One thumb must free a robot's dust and water box, which then slides out backward; pushed in, the box locks by itself. The part rides in the box's rear. Positions are in mm: x from the middle, y ahead from the robot's centre, z from the floor.

- Guides: two ribs with faces at x ±12.1. Box wall ahead at y −145, curved fascia behind at y −154.7 in the middle.
- Fascia slot: 20.5 wide, z 54 to 65, corners rounded 2. It limits the travel to 3, downward.
- Catch: the robot's rear shell, inner face at y −154.4, lower edge at z 73. The space ahead of it is free up to z 76.
- Return spring: 4.4 across, upright at y −149.4, from z 48.1 to 59. It gives 3.4 N at rest and 5.1 N pressed.
- Pull on the catch: 20 N backward.
- Nothing behind y −165.
- Dusty and damp, no grease.
- Make 50,000 yearly.

The latch slides ungreased against plastic for years, so it is acetal, injection moulded. The body is 24 mm wide and leaves 0.1 mm to each guide. It is cored from the front to 1.8 mm walls, which prevents sink marks and keeps it straight.

The catch is 12 mm wide and reaches z 75.2, so it overlaps the shell's edge by 2.2 mm; the 3 mm travel frees it with 0.8 mm to spare. Its front slopes, so the shell pushes it down as the box goes in. The pull bends its 3.95 mm deep root by about 20 × 3.1 = 62 N mm, only 2 MPa.

The button, 20 × 8 mm, fills the slot except for the travel, so the slot's ends are the stops. A ledge below its middle stands out 2.7 mm more and gives the thumb something to push down on against 5 N. The spring sits in a 5 mm wide seat, open below, whose roof is at z 59.

The button is hollowed from behind: 16.4 mm wide, from z 58.8 to 63.2 and 3.5 mm deep, down to the body's rear wall. Hollowed from the front, above the spring's seat, it would miss the 1.8 mm walls: from z 57 to 60.8 it would be solid, 3.8 mm high and 5.3 mm deep, so the acetal would sink or leave voids there. The ledge stands on the button's lower wall and is 1.6 mm thick, from z 57.1 to 58.7. Pushed down by 5 N at the ledge's tip, that wall bends by 5 × 6.2 = 31 N mm, under 4 MPa. The catch stays solid, but a sink there is hidden and, at 2 MPa, harmless.

CAD program (CadQuery, mm):

```python
"""Box latch."""

import cadquery as cq

DRAFT = 1.0
COVE = 1.2
THIN_COVE = 0.8
RIB_COVE = 0.6
SIDES = (1, -1)  # right, left
BOX_BACK = -145
BOX_TOP = 70
BAY_TOP = 73
LATCH_W = 24
LATCH_Z = 52


def oblong(width, height, place, r):
    return cq.Sketch().push([place]).rect(width, height).reset().vertices().fillet(r)


def pocket(width, height, place, r, mouth, floor, cove):
    """A cutter, true to size at the mouth; it narrows by the draft, and cove rounds its edges at the floor."""
    x, z = place
    return (
        cq.Workplane("XZ", origin=(0, mouth, 0))
        .placeSketch(oblong(width, height, place, r))
        .extrude(mouth - floor, taper=DRAFT)
        .faces(cq.selectors.NearestToPointSelector((x, floor, z)))
        .edges()
        .fillet(cove)
    )


LATCH_BUTTON = (LATCH_W - 4, 8, LATCH_Z + 9)
LATCH_Y = (-153.7, BOX_BACK - 0.15)
LATCH_SPRING_Z = LATCH_Z + 7

back, front = LATCH_Y
w, h, z = LATCH_BUTTON

latch = (
    cq.Workplane("XZ", origin=(0, back, 0))
    .center(0, (LATCH_Z + BOX_TOP + 1) / 2)
    .rect(LATCH_W, BOX_TOP + 1 - LATCH_Z)
    .extrude(back - front, taper=0.5)
)
button = cq.Workplane("XZ", origin=(0, back, 0)).placeSketch(oblong(w, h, (0, z), 2)).extrude(3.5)
latch = (
    latch.union(button)
    .edges(
        cq.selectors.BoxSelector(
            (-w / 2 - 0.1, back - 0.1, z - h / 2 - 0.1),
            (w / 2 + 0.1, back + 0.1, z + h / 2 + 0.1),
        )
    )
    .fillet(RIB_COVE)
)

cell_h = LATCH_SPRING_Z - LATCH_Z - 1.8
for side in SIDES:
    cell = (side * 7.2, (LATCH_SPRING_Z + LATCH_Z + 1.8) / 2)
    latch = latch.cut(pocket(6, cell_h, cell, COVE, front, back + 1.8, THIN_COVE))

low, high = LATCH_SPRING_Z + 1.8, BOX_TOP - 0.8
latch = latch.cut(
    pocket(LATCH_W - 3.6, high - low, (0, (low + high) / 2), COVE, front, back + 1.8, THIN_COVE)
)

# the spring's seat
low, high = LATCH_Z - 1, LATCH_SPRING_Z
latch = latch.cut(pocket(5, high - low, (0, (low + high) / 2), RIB_COVE, front, back + 1.8, 0.4))

# hollows the button from behind, to 1.8 walls
latch = latch.cut(pocket(w - 3.6, h - 3.6, (0, z), COVE, back - 3.5, back, THIN_COVE))

# ledge for the thumb, on the button's lower wall
ledge = (
    cq.Workplane("XZ", origin=(0, back - 3.5, 0))
    .center(0, z - h / 2 + 0.9)
    .slot2D(w - 2, 1.6)
    .extrude(2.7, taper=3)
)
latch = latch.union(ledge)

catch = back - 0.45  # 0.25 clear of the shell
hook = (
    cq.Workplane("YZ")
    .polyline(
        [
            (catch, BOX_TOP),
            (back + 3.5, BOX_TOP),
            (back + 3.5, BAY_TOP - 0.2),
            (back + 0.8, BAY_TOP + 2.2),
            (catch, BAY_TOP + 2.2),
        ]
    )
    .close()
    .extrude(6, both=True)
)
latch = latch.union(hook)

result = latch
```
